This piece joins a linear slider's table to its ball nut and two guide blocks, through a slot in the body. Origin: screw axis at the table's middle; x across, y along, z up, in mm.

Blocks: 40 wide, tops at z -11.5, M3 threads at x ±14, y 41.5, 13.5, -18.7, -33.7. Nut: 22 diameter, 26 long from y -45, screws at x ±13, z ±7. Screw: 12 diameter. Slot: 15 wide, z 11 to 13.5, in the floor of a 25 wide recess that opens at the body's top, z 14; the room below is 43 wide, 48 under z -7.5. Table: seat z 18.5; M3 threads at ±(23.5, -28), ±(23.5, -7), ±(23.5, 14); 4 mm dowels at (17, 30), (17, -26). Band guides: pegs (±4, ±27), feet z 19.1. Band holders: feet z 18; pegs (±22, ±40.4); hooks under the deck's edges, 9 long about y ±40.4, up to z 16.3 and in to x ±27.05; their 29 wide chute dips to the slot beyond y ±38.

Loads: 392 N down, 101 N m roll, 340 N thrust. 6,000 a year.

Neck, legs and deck keep one section along the travel, so the slider is extruded in 6061-T6 and milled on its seats and ends.

The neck is 13 mm wide and clears the slot by 1 mm on each side. Two legs stand on the blocks, with a 15 mm arch between them for the screw. A shoulder at x = 20 lines up both blocks, and 5.8 mm holes let a driver reach their screws from above.

The nut's bore is 22.3 mm, so the nut can settle on the screw's axis before its flange is tightened. The deck's ends are forked 36 mm wide for the band's chute.

Roll presses the deck's edge, 51 mm from the far table screws, with (101 + 0.39 × 23.5) / 51 = 2.2 kN. Across the driver holes, 14.9 mm inward, the 3.9 mm deck alone would see about 210 MPa, under the 276 MPa yield. The clamped table shares this load.

The part in CadQuery (millimetres):

```python
"""Slider. Here z is measured from the body's sole, 32 below the screw axis that the brief measures from."""

import cadquery as cq

AXIS_Z = 32  # the screw's axis above the body's sole
PITCH = {2: 0.4, 3: 0.5, 4: 0.7, 6: 1}
CLEAR = {2: 2.4, 3: 3.4, 4: 4.5}
DRILL_PAST = 2.5  # pitches of core hole under a blind thread
LEAD_IN = 0.4
CORNERS = ((1, -1), (1, 1), (-1, 1), (-1, -1))
DOWEL_D = 4
PRESS_D = 3.98
RAIL_Z = 6.5
BLOCK_W = 40
BLOCK_H = 14
BLOCK_HOLE_X = 14
LONG_Y = 27.5
LONG_PITCH = 28
SHORT_Y = -26.2
SHORT_PITCH = 15
LONG_HOLES, SHORT_HOLES = [[(sx * BLOCK_HOLE_X, sy * pitch / 2) for sx, sy in CORNERS] for pitch in (LONG_PITCH, SHORT_PITCH)]
BLOCK_HOLES = [(x, LONG_Y + y) for x, y in LONG_HOLES] + [(x, SHORT_Y + y) for x, y in SHORT_HOLES]
NUT_D = 22
NUT_SPIGOT = 26
NUT_BORE_D = NUT_D + 0.3  # the nut finds the screw's axis before its flange is tightened
NUT_HOLES = [(sx * 13, sy * 7) for sx, sy in CORNERS]
TABLE_L = 70
TABLE_W = 60
SKIRT_Z = 46.6
DECK_Z = 50.5
SHELF_Z = 50
DECK_W = 55
SLIDER_L, SLIDER_TAIL, SLIDER_W, SLIDER_TOP, NECK_W, ARCH_W = 90, 5, 38, 42.2, 13, 15  # the tail covers the long block
DATUM_T, DATUM_H, DATUM_GAP = 2.5, 3, 8  # the shoulder for both guide blocks, notched under the table screws
FORK_W, FORK_Y, FORK_Z, FORK_R = 36, 38, 45, 4.5  # the deck's ends are forked where the band comes down
SPINE_W, SPINE_Z = 25.2, 51.1  # the deck is thicker over the neck, to carry the roll moment
REBATE_W, REBATE_H, REBATE_R = 1, 1.9, 8  # under the deck's corners, for the band holders' hooks
SLIDER_Z = RAIL_Z + BLOCK_H
BLOCK_SEAT_Z = 37.5
ACCESS_D = 5.8
DECK_SCREWS = [(s * 23.5, s * y) for s in (1, -1) for y in (-28, -7, 14)]  # clear of the M6 holes in the table's top, outside the guide blocks
DECK_DOWELS = [(17, y) for y in (30, -26)]
DECK_SINK_D, DECK_SINK = 6.2, 1.6
NUT_BORE_L = NUT_SPIGOT + 0.5
NUT_THREAD = 6
BAND_CREST = 27
HOLDER_L = 26
PEG_L = 3
PEG_HOLE_D = 3
HOLDER_PEG_X = 22
HOLDER_PEG_Y = 5.4
SHOE_PEG_X = 4
HOLDER_HOLES = [(s * HOLDER_PEG_X, e * (TABLE_L / 2 + HOLDER_PEG_Y)) for e in (1, -1) for s in (e, -e)]
SHOE_HOLES = [(s * SHOE_PEG_X, e * BAND_CREST) for e in (1, -1) for s in (e, -e)]


def mirrored(half, middle=()):
    """A whole outline from its right half, and what lies between the halves."""
    return [*half, *middle, *((-x, y, r) for x, y, r in reversed(half))]


def core_depth(d, depth):
    return depth + DRILL_PAST * PITCH[d]


def slider_section():
    """The slider's extrusion: the deck over the body's lips, the neck in its slot, two legs on the guide blocks and the datum shoulder beside them"""
    side, arch, datum, back = SLIDER_W / 2, ARCH_W / 2, BLOCK_W / 2, BLOCK_W / 2 + DATUM_T
    upper = [(SPINE_W / 2, SPINE_Z, 0), (SPINE_W / 2, DECK_Z, 0), (DECK_W / 2, DECK_Z, 0), (DECK_W / 2, SKIRT_Z, 0.4),
             (NECK_W / 2, SKIRT_Z, 1), (NECK_W / 2, SLIDER_TOP, 1), (side, SLIDER_TOP, 1)]
    shoulder = [(side, SLIDER_Z + DATUM_H, 0.4), (back, SLIDER_Z + DATUM_H, 1), (back, SLIDER_Z - DATUM_H, 0.4), (datum + LEAD_IN, SLIDER_Z - DATUM_H, 0),
                (datum, SLIDER_Z - DATUM_H + LEAD_IN, 0), (datum, SLIDER_Z, 0)]
    legs = mirrored([(arch, SLIDER_Z, 0), (arch, AXIS_Z + arch, 7)])
    return mirrored(upper, [*shoulder, *legs, (-side, SLIDER_Z, 0)])


def level(z):
    """A work plane that looks up at height z."""
    return cq.Workplane("XY", origin=(0, 0, z))


deck, spine = level(DECK_Z), level(SPINE_Z)
under = cq.Workplane("YX", origin=(0, 0, SKIRT_Z))  # looks down; its own x and y read as (y, x)
front = cq.Workplane("XZ", origin=(0, -SLIDER_L / 2, 0))
thick = DECK_Z - SKIRT_Z

section = slider_section()
slider = front.polyline([(x, z) for x, z, r in section]).close().extrude(-SLIDER_L - SLIDER_TAIL)
for radius in (0.4, 1, 7):
    spots = [(x, z) for x, z, r in section if r == radius]
    slider = (
        slider.edges("|Y")
        .filter(lambda e: any(abs(e.Center().x - x) + abs(e.Center().z - z) < 0.01 for x, z in spots))
        .fillet(radius)
    )

# shelves for the band holders
shelf_y = (TABLE_L + HOLDER_L) / 2
slider = (
    slider.copyWorkplane(level(SHELF_Z))
    .pushPoints([(0, shelf_y), (0, -shelf_y)])
    .rect(DECK_W, HOLDER_L)
    .cutBlind(thick)
)

fork_y = FORK_Y + HOLDER_L / 2
forks = (
    level(FORK_Z)
    .pushPoints([(0, fork_y), (0, -fork_y)])
    .rect(FORK_W, HOLDER_L)
    .extrude(SPINE_Z - FORK_Z)
    .edges("|Z")
    .fillet(FORK_R)
)
slider = (
    slider.cut(forks)
    .copyWorkplane(level(FORK_Z))
    .center(0, (SLIDER_L + HOLDER_L) / 2)
    .rect(TABLE_W, HOLDER_L)
    .cutBlind(SPINE_Z - FORK_Z)
)

slider = (
    slider.copyWorkplane(level(SKIRT_Z))
    .rarray(DECK_W + 2 * (REBATE_R - REBATE_W), TABLE_L + HOLDER_L, 2, 2)
    .slot2D(HOLDER_L + 2 * REBATE_R, 2 * REBATE_R, 90)
    .cutBlind(REBATE_H)
)

gaps = [(x, y) for x, y in DECK_SCREWS if x > 0]
slider = (
    slider.copyWorkplane(level(SLIDER_Z))
    .pushPoints(gaps)
    .rect(DATUM_GAP, DATUM_GAP)
    .cutBlind(-DATUM_H)
    .pushPoints(gaps)
    .circle(DATUM_GAP / 2)
    .cutBlind(DATUM_H)
)

slider = (
    slider.copyWorkplane(front)
    .pushPoints([(0, AXIS_Z)])
    .cskHole(NUT_BORE_D, NUT_BORE_D + 2 * LEAD_IN, 90, depth=NUT_BORE_L)
    .pushPoints([(x, AXIS_Z + z) for x, z in NUT_HOLES])
    .cboreHole(3 - PITCH[3], 3, NUT_THREAD, depth=core_depth(3, NUT_THREAD))
)
slider = (
    slider.copyWorkplane(spine)
    .pushPoints(BLOCK_HOLES)
    .cboreHole(CLEAR[3], ACCESS_D, SPINE_Z - BLOCK_SEAT_Z, depth=SPINE_Z - SLIDER_Z)
    .pushPoints(SHOE_HOLES)
    .hole(PEG_HOLE_D, PEG_L + 0.5)
)
slider = (
    slider.copyWorkplane(deck)
    .pushPoints(DECK_DOWELS)
    .cskHole(PRESS_D, DOWEL_D + 2 * LEAD_IN, 90, depth=thick)
    .pushPoints(HOLDER_HOLES)
    .hole(PEG_HOLE_D, thick)
)
slider = (
    slider.copyWorkplane(under)
    .pushPoints([(y, x) for x, y in DECK_SCREWS])
    .cboreHole(CLEAR[3], DECK_SINK_D, DECK_SINK, depth=thick)
)

result = slider
```
